A pool cleaner's brush sits on its front axle and is turned by one front wheel. This hub joins that wheel to the axle.

Zero is the outer face of the wheel's hub. It lies at the bottom of a round recess in the wheel, 19.2 mm across and 6.8 mm deep. From there a bore of 14 mm runs 20 mm inward, narrowing to 13.6 mm. Two keyways lie opposite each other, 4 mm wide, 6 mm deep from the face and reaching a radius of 8.8 mm. The axle is 10 mm stainless with two flats, 8 mm apart, along the whole bore. It ends 1.9 mm outside the face, where a retaining disc closes the place.

The brush normally takes 0.3 N m. If it jams, up to 7.6 N m arrives for a second before the motor reverses. The wheel is acetal; there is sand and chlorinated water about. 40,000 a year, pressed in by hand tool.

I follow the wheel's bore with a tapered acetal plug 20 mm long, 0.04 mm oversize on the radius, so it presses home and stays. An 18 mm flange, 1.5 mm thick, stops it at the face and leaves 0.4 mm to the retaining disc.

Friction alone shouldn't carry a jam, so two keys 3.8 mm wide and 5.5 mm long stand under the flange. At 7.6 N m each takes about 480 N, which is 23 MPa in shear and roughly 50 MPa on its side. Acetal bears that for a second.

The bore has two flats to match the axle, with 0.08 mm of play at each. It is moulded on two pins that meet 7 mm inside the face, so it is narrowest there and opens 0.55 degrees both ways. The axle slides in easily, but the flats bear near that waist first. They are the weak spot in a jam, and I would test them before the keys.

The part in CadQuery (millimetres):

```python
"""Brush drive hub. Takes the place of a bushing in the near front wheel, and keys it to the axle's two flats"""

import math
import cadquery as cq

BUSH_D, BUSH_BORE, BUSH_LONG, BUSH_FLANGE = 14, 10.2, 20, 1.5
BUSH_WAIST = -7  # the bore is narrowest here
SEAT_DRAFT = 0.55  # on seats and bores
FLAT = 4


def tan(degrees):
    return math.tan(math.radians(degrees))


def two_flats(d, flat, z):
    """A round with a flat on +x and one on -x."""
    half = math.sqrt(d * d / 4 - flat * flat)
    return (
        cq.Workplane("XY", origin=(0, 0, z))
        .moveTo(flat, -half)
        .lineTo(flat, half)
        .threePointArc((0, d / 2), (-flat, half))
        .lineTo(-flat, -half)
        .threePointArc((0, -d / 2), (flat, -half))
        .close()
        .val()
    )


r = BUSH_D / 2 + 0.04
tip = r - BUSH_LONG * tan(SEAT_DRAFT)
outside = [(9, BUSH_FLANGE), (9, 0), (r, 0), (tip, 0.6 - BUSH_LONG), (tip - 0.4, -BUSH_LONG)]

hub = (
    cq.Workplane("XZ")
    .polyline([(0, BUSH_FLANGE), *outside, (0, -BUSH_LONG)])
    .close()
    .revolve(360, (0, 0), (0, 1))
)

for end in (BUSH_FLANGE, -BUSH_LONG):
    grown = abs(end - BUSH_WAIST) * tan(SEAT_DRAFT)
    sections = [two_flats(BUSH_BORE + 2 * by, FLAT + 0.08 + by, z) for z, by in ((BUSH_WAIST, 0), (end, grown))]
    hub = hub.cut(cq.Workplane(obj=cq.Solid.makeLoft(sections, True)))

keys = (
    cq.Workplane("YX")
    .pushPoints([(0, 7.35), (0, -7.35)])
    .rect(3.8, 2.7)
    .extrude(5.5, taper=0.6)
)

result = hub.union(keys)
```
